- Closes the hand opening over a cable clamp in a robot's cast turret.
- All sizes count from the opening's centre. The opening reaches ±37 mm across and ±48 mm along.
- The milled face round it reaches ±70 mm across, and from −67 to +103 mm along.
- Four M6 threads in the casting, at ±46 and ±57 mm. Their holes break into the cable channel below.
- A foam seal, 3 mm thick, lies between. It must be squeezed to 2 mm, and no further even if a fitter overtightens.
- No load but hands and wiping cloths. Flour dust outside, IP54 inside.
- Opened whenever the harness is serviced.
- 300 needed a year.

This is a flat cover, so I cut it by laser from 3 mm aluminium 5052 sheet and paint it. It needs no bends or tooling, and the alloy won't rust where the paint gets scratched at the screws.

Overtightening is the real problem. I use M6 shoulder screws whose 8 mm shoulder seats on the casting. The shoulder is 5 mm long: 3 mm of lid and 2 mm of squeezed foam. The lid's thickness is therefore part of the seal and mustn't be changed alone.

The holes are 9 mm, for the shoulders. The lid is 110 × 132 mm, which leaves 4.5 mm of foam outside each hole and at least 8 mm between it and the opening, so dust can't pass under the lid from a screw's hole. The threaded holes break into the channel, so the screws have a locking patch, which seals the thread behind the seated shoulder. The corners have a 6 mm radius for the cloth.

CAD program (CadQuery, mm):

```python
"""Channel lid. The origin is on the turret's axis, level with the lid's underside; the opening's centre is at x = -41, y = 155."""

import cadquery as cq

LID = 3
LID_HOLE = 9
CHANNEL_LID = (-96, 14, 89, 221, 6)
CHANNEL_SCREWS = [(u, v) for u in (-87, 5) for v in (98, 212)]

x0, x1, y0, y1, radius = CHANNEL_LID

result = (
    cq.Workplane("XY")
    .box(x1 - x0, y1 - y0, LID, centered=False)
    .translate((x0, y0, 0))
    .edges("|Z")
    .fillet(radius)
    .cut(cq.Workplane("XY").pushPoints(CHANNEL_SCREWS).circle(LID_HOLE / 2).extrude(LID))
)
```
